A furnace stand on castors needs two identical shelves between its four angle legs, the upper one for 150 N of tools and spare tubes, the lower one for a 250 N vacuum pump. The legs' inner faces lie 596 mm apart lengthwise and 556 mm across; measured from the middle of this rectangle, M6 screws come in through both faces of each leg, at ±276 mm on the long sides and ±256 mm on the short ones, all at one height, and the lower shelf also stands on four steel castor pads whose tops lie 15 mm below the screws. Two separate hat-section ribs, 66 mm wide and 16 mm high, run lengthwise underneath, 145 mm either side of the middle, and the yearly need is 80 shelves for indoor use.

One shape has to serve at both levels, so I make an upside-down tray of 596 x 556 mm that fills the space between the legs. Its top is flat and has no lip, so a pump can be slid on.

The rims hang down 30 mm with the screws at mid-height. Their lower edges therefore meet the castor pads, 15 mm below the screws. They also hide the ribs, which end 12.5 mm above the rims' edges.

The sheet is 1.5 mm DC01, cut by laser and folded, since 80 a year don't justify a press tool. Between the ribs only 224 mm of it is unsupported.

An M6 thread would get just one and a half turns in 1.5 mm. The eight rim holes are therefore 8.75 mm wide, for pressed-in nuts, and the screws can be driven from outside without a spanner behind the rim.

The model, in OpenSCAD:

```openscad
// Stand shelf.

$fn = 96;

SHEET = 1.5;
STOUT = 2;
CLINCH_HOLE = 8.75;  // M6
STAND_L = 600;
STAND_W = 560;
SHELF_RIM = 30;
LEG_SCREW = 24;

function arc(centre, r, start, end, steps = $fn / 4) =
    [for (i = [0:steps])
        let (a = start + (end - start) * i / steps)
        centre + r * [cos(a), sin(a)]];

// Section of a rim folded up from the floor, with an inside radius of one thickness.
module folded(reach, height, t) {
    bend = [reach - 2 * t, 2 * t];
    polygon(concat(
        [[reach - 3 * t, 0]],
        arc(bend, 2 * t, -90, 0),
        [[reach, height], [reach - t, height]],
        arc(bend, t, 0, -90),
        [[reach - 3 * t, t]]
    ));
}

// A floor with rims folded up, relieved and closed at the corners.
module pan(length, width, height, t) {
    translate([-length / 2 + 2 * t, -width / 2 + 2 * t, 0])
        cube([length - 4 * t, width - 4 * t, t]);

    for (side = [0:3]) {
        half = (side % 2 == 0 ? length : width) / 2;
        reach = (side % 2 == 0 ? width : length) / 2;
        rotate([0, 0, 90 * side]) rotate([90, 0, -90]) {
            linear_extrude(2 * (half - 2 * t), center = true)
                folded(reach, height, t);
            linear_extrude(2 * (half - t - 0.15), center = true)
                translate([reach - t, 2 * t])
                    square([t, height - 2 * t]);
        }
    }
}

module leg_holes(d, z) {
    for (side = [-1, 1]) {
        translate([side * (STAND_L / 2 - LEG_SCREW), 0, z])
            rotate([90, 0, 0])
                cylinder(d = d, h = 2 * STAND_W, center = true);
        translate([0, side * (STAND_W / 2 - LEG_SCREW), z])
            rotate([0, 90, 0])
                cylinder(d = d, h = 2 * STAND_L, center = true);
    }
}

difference() {
    rotate([180, 0, 0])
        pan(STAND_L - 2 * STOUT, STAND_W - 2 * STOUT, SHELF_RIM, SHEET);
    leg_holes(CLINCH_HOLE, -SHELF_RIM / 2);
}
```
